Please design the plate that holds 96 samples for magnetic-bead DNA extraction. Measure from the table, left edge and back edge.

- Footprint 127.76 x 85.48 mm; foot flange 2.41 high, at least 1.27 wide.
- Wells: 12 x 8 at 9 mm pitch, the first 14.38 from the left and 11.24 from the back. Each is 42.3 deep, V-bottomed, and takes 2.2 ml with 2 mm free above.
- Well ends: at least 1 mm above the table, entering round heater pockets 8.2 across, 8 deep.
- Heater and hard centrifuge pad: 110 x 74. You set the pad's thickness.
- Film: 0.1 thick, on at least 0.6 of land, pressed with 300 N.

It spins full at 3,500 g and must stack on its own kind, filmed or bare. It meets water, ethanol, DMSO and bleach, -80 °C, and 121 °C when empty. Yearly need: 500,000.

Round wells at this pitch and depth would hold about 2.1 ml, so the wells are square, with 8.3 mm mouths and shared walls. That gives 2.4 ml to the brim and leaves 0.7 mm of land for film. Below the grid each well becomes an 8 mm round tube, to enter its heater pocket.

Medical polypropylene suits the liquids and the autoclave. At 500,000 a year, one injection moulding avoids any joining. Deep well and skirt walls have 0.5° of draft. So do the long ribs' inner ends, below the grid: the bay between them widens downwards, from 111 x 75 mm at the grid to 111.2 x 75.2 mm at the table. Leaning the other way, they would undercut the mould's core by up to 0.08 mm.

Spinning loads the outermost walls from one side only, so they are 1.5 mm thick: about 13 MPa in bending at 3,500 g. A 4.5 mm flat under each well stands on a 1.3 mm pad.

Ribs join the grid to a hollow 1.1 mm skirt and arch clear of the heater. A 0.8 mm deep seat in the foot locates on the deck of the plate below and keeps the well ends 0.2 mm above its rim, which leaves room for film.

CAD program (build123d, mm):

```python
"""Plate, right way up: origin on the table at the footprint's centre, left edge at -X and back edge at +Y."""

from math import radians, sqrt, tan
from build123d import *

LENGTH, WIDTH, CORNER_R = 127.76, 85.48, 3.18  # ANSI/SLAS 1 footprint
FLANGE_H, FLANGE_W = 2.41, 1.4  # ANSI/SLAS 3 short flange
COLUMNS, ROWS, PITCH = 12, 8, 9  # ANSI/SLAS 4 well positions
HEIGHT = 44.2
SKIRT_R, EDGE_R = 2, 0.3
WALL = 1.1  # skirt and deck
DRAFT, TUBE_DRAFT, STEP_DRAFT = 0.5, 1, 3  # deep walls, well ends and low steps
RIM_L, RIM_W, RIM_H, RIM_R = 108.8, 72.8, 0.3, 1
CUT, LEDGE_Z = 7.5, 31.5  # cut corners at A1 and H1
NOTCH_W, NOTCH_SPAN = 5.2, 110.5
FIELD_AT, FIELD_L, FIELD_W, FIELD_DEPTH = (60, -12.5), 14, 2.6, 0.2
MOUTH, MOUTH_R = 8.3, 0.65
WELL_DEPTH, FLOOR = 42.3, 0.6  # to suit a bead processor's comb; the floor at its thinnest
V_ANGLE, V_FLAT = 110, 0.9  # pyramid with a blunt point
TUBE_D, TUBE_H, TUBE_WALL = 8, 8.2, 0.7  # round well ends for the pockets of the processor's heater
SHOULDER = 1  # 45 degree flare from each tube into the grid
TIP_D, TIP_H = 4.5, 1.4  # cone under each tube; its flat bears the well in a centrifuge
OUTER_WALL, BLOCK_R = 1.5, 2.2  # round the outer wells, against the liquid's pressure in a centrifuge
BAY_L, BAY_W, BAY_R = 111, 75, 0.5  # SBS clear room underneath, for a heater or support pad
SEAT_DEPTH, SEAT_PLAY, SEAT_LEAD = 0.8, 0.2, 20  # stacking seat, its play a side and its lead-in angle
RIB_EDGE = 0.6  # thickness at the lower edge
SIDE_RIBS, END_RIBS = (-45, 0, 45), (-27, 27)
SHORT_SIDE_RIBS, SHORT_SIDE_Z = (-27, -18, 18, 27), 37
SHORT_END_RIBS, SHORT_END_Z = (0,), 33
CORNER_RIB_L = 3.5  # from inside the block's corner into the cut corner's wall
SLOPE = tan(radians(DRAFT))
DECK_Z = HEIGHT - RIM_H
CEILING_Z = DECK_Z - WALL
TIP_Z = HEIGHT - WELL_DEPTH - FLOOR
TUBE_Z = TIP_Z + TUBE_H
GRID_Z = TUBE_Z + SHOULDER
SKIRT_L, SKIRT_W = LENGTH - 2 * FLANGE_W, WIDTH - 2 * FLANGE_W
SEAT_L, SEAT_W = (size - 2 * (DECK_Z - FLANGE_H) * SLOPE + 2 * SEAT_PLAY for size in (SKIRT_L, SKIRT_W))
BLOCK_L, BLOCK_W = ((count - 1) * PITCH + MOUTH + 2 * OUTER_WALL for count in (COLUMNS, ROWS))
WELLS = GridLocations(PITCH, PITCH, COLUMNS, ROWS).locations
POINT_DOWN = (180, 0, 0)
DIAGONAL = Plane.XZ.rotated((0, 0, 45))


def body(inset, foot_z):
    """The skirt's drafted shape with its two stepped corners, set in from the outside by inset."""
    ledge_z, top_z = LEDGE_Z - inset, DECK_Z - inset
    foot, ledge = (inset + (z - FLANGE_H) * SLOPE for z in (foot_z, ledge_z))
    with BuildPart() as shape:
        with BuildSketch(Plane.XY.offset(foot_z)):
            RectangleRounded(SKIRT_L - 2 * foot, SKIRT_W - 2 * foot, SKIRT_R - foot)
        extrude(amount=ledge_z - foot_z, taper=DRAFT)
        with BuildSketch(Plane.XY.offset(ledge_z)) as upper:
            Rectangle(SKIRT_L - 2 * ledge, SKIRT_W - 2 * ledge)
            chamfer(upper.vertices().group_by(Axis.X)[0], CUT - inset * (2 - sqrt(2)))
            fillet(upper.vertices(), SKIRT_R - ledge)
        extrude(amount=top_z - ledge_z, taper=DRAFT)
    return shape.part


def rib_section(end_z):
    """A rib's section from its lower edge, at the origin, up to the deck."""
    high = CEILING_Z - end_z
    with BuildSketch() as section:
        with Locations((0, high / 2)):
            Trapezoid(RIB_EDGE + 2 * high * SLOPE, high, 90 - DRAFT, rotation=180)
    return section.sketch


def ribs():
    """Tapered webs between the skirt and the block of wells; the long ones end in stacking feet."""
    with BuildPart() as webs:
        for plane, span, places, end_z in (
            (Plane.XZ, SKIRT_W, SIDE_RIBS, 0),
            (Plane.YZ, SKIRT_L, END_RIBS, 0),
            (Plane.XZ, SKIRT_W, SHORT_SIDE_RIBS, SHORT_SIDE_Z),
            (Plane.YZ, SKIRT_L, SHORT_END_RIBS, SHORT_END_Z),
        ):
            with BuildSketch(plane):
                with Locations([(place, end_z) for place in places]):
                    add(rib_section(end_z))
            extrude(amount=(span - WALL) / 2, both=True)
        # One across each cut corner
        for side in (-1, 1):
            corner = (-(BLOCK_L - BLOCK_R) / 2, side * (BLOCK_W - BLOCK_R) / 2, LEDGE_Z)
            with BuildSketch(Plane(corner, x_dir=(-side, -1, 0), z_dir=(-1, side, 0))):
                add(rib_section(LEDGE_Z))
            extrude(amount=CORNER_RIB_L)
    return webs.part


def well():
    """The room in one well, mouth at the origin and point up: a tapered square, a funnel, a tube and a pyramid."""
    bore_r, neck = TUBE_D / 2 - TUBE_WALL, HEIGHT - TUBE_Z - TUBE_WALL / 2
    low_r = bore_r - (WELL_DEPTH - neck) * tan(radians(TUBE_DRAFT))
    spread = V_FLAT + 2 * WELL_DEPTH * tan(radians(V_ANGLE / 2))
    with BuildPart() as room:
        with BuildSketch():
            Rectangle(MOUTH, MOUTH)
        extrude(amount=WELL_DEPTH, taper=DRAFT)
        fillet(room.edges().group_by(Axis.Z)[1], MOUTH_R)
        with BuildPart(mode=Mode.INTERSECT) as pyramid:
            with BuildSketch():
                Rectangle(spread, spread)
            extrude(amount=WELL_DEPTH, taper=V_ANGLE / 2)
            fillet(pyramid.edges().group_by(Axis.Z)[1], MOUTH_R)
        with BuildSketch(DIAGONAL):
            Polygon((0, 0), (bore_r + neck, 0), (bore_r, neck), (low_r, WELL_DEPTH), (0, WELL_DEPTH), align=None)
        revolve(mode=Mode.INTERSECT)
    return room.part


def well_end():
    """The outside of one well below the grid: flat, cone, tube and shoulder."""
    low_r = TUBE_D / 2 - (TUBE_H - TIP_H) * tan(radians(TUBE_DRAFT))
    with BuildPart() as end:
        with BuildSketch(DIAGONAL):
            Polygon((0, TIP_Z), (TIP_D / 2, TIP_Z), (low_r, TIP_Z + TIP_H), (TUBE_D / 2, TUBE_Z),
                    (TUBE_D / 2 + SHOULDER, GRID_Z), (0, GRID_Z), align=None)
        revolve()
    return end.part


end, room = well_end(), well()
with BuildPart() as plate:
    # Flange, skirt and deck, hollow from below
    with BuildSketch(Plane.XY.offset(FLANGE_H)):
        RectangleRounded(LENGTH, WIDTH, CORNER_R)
    extrude(amount=-FLANGE_H, taper=DRAFT)
    add(body(0, FLANGE_H))
    fillet(plate.edges().group_by(Axis.Z)[-1], EDGE_R)
    add(body(WALL, 0), mode=Mode.SUBTRACT)

    # Sealing rim
    with BuildSketch(Plane.XY.offset(DECK_Z)):
        RectangleRounded(RIM_L, RIM_W, RIM_R)
    extrude(amount=RIM_H, taper=STEP_DRAFT)

    # Block of wells, hung from the deck and the ribs, with all their roots rounded
    with BuildSketch():
        RectangleRounded(BLOCK_L, BLOCK_W, BLOCK_R)
    block = extrude(amount=CEILING_Z, taper=DRAFT, mode=Mode.PRIVATE)
    with Locations((0, 0, CEILING_Z)):
        add(block, rotation=POINT_DOWN)
    add(ribs())
    ceiling = plate.edges().filter_by_position(Axis.Z, CEILING_Z - EDGE_R, CEILING_Z + EDGE_R)
    fillet(ceiling + plate.edges(Select.NEW), EDGE_R)

    # Bay under the block, widening downwards for the core: the long ribs arch over into the block's underside
    with BuildPart(mode=Mode.SUBTRACT) as bay:
        with BuildSketch(Plane.XY.offset(GRID_Z)):
            Rectangle(BAY_L, BAY_W)
        extrude(amount=-GRID_Z, taper=-DRAFT)
        fillet(bay.edges().group_by(Axis.Z)[-1], BAY_R)

    # Stacking seat: skirt and rib feet stand on the deck of a bare or film-sealed plate below
    with BuildSketch(Plane.XY.offset(SEAT_DEPTH)):
        RectangleRounded(SEAT_L, SEAT_W, SKIRT_R - EDGE_R)
    extrude(amount=-SEAT_DEPTH, taper=-SEAT_LEAD, mode=Mode.SUBTRACT)

    # Flange notches, which break the standard's unbroken foot
    with BuildSketch(Plane.XZ):
        with GridLocations(NOTCH_SPAN, 0, 2, 1):
            Trapezoid(NOTCH_W, FLANGE_H, 90 - STEP_DRAFT, align=(Align.CENTER, Align.MIN))
    extrude(amount=WIDTH, both=True, mode=Mode.SUBTRACT)

    # Marking field
    with BuildSketch(Plane.XY.offset(DECK_Z)):
        with Locations(FIELD_AT):
            SlotOverall(FIELD_L, FIELD_W, rotation=90)
    extrude(amount=-FIELD_DEPTH, taper=STEP_DRAFT, mode=Mode.SUBTRACT)

    # Wells: 2.4 ml to the brim, so that 2.2 ml stands about 3 below it
    with Locations(WELLS):
        add(end)
        with Locations((0, 0, HEIGHT)):
            add(room, rotation=POINT_DOWN, mode=Mode.SUBTRACT)

result = plate.part
```
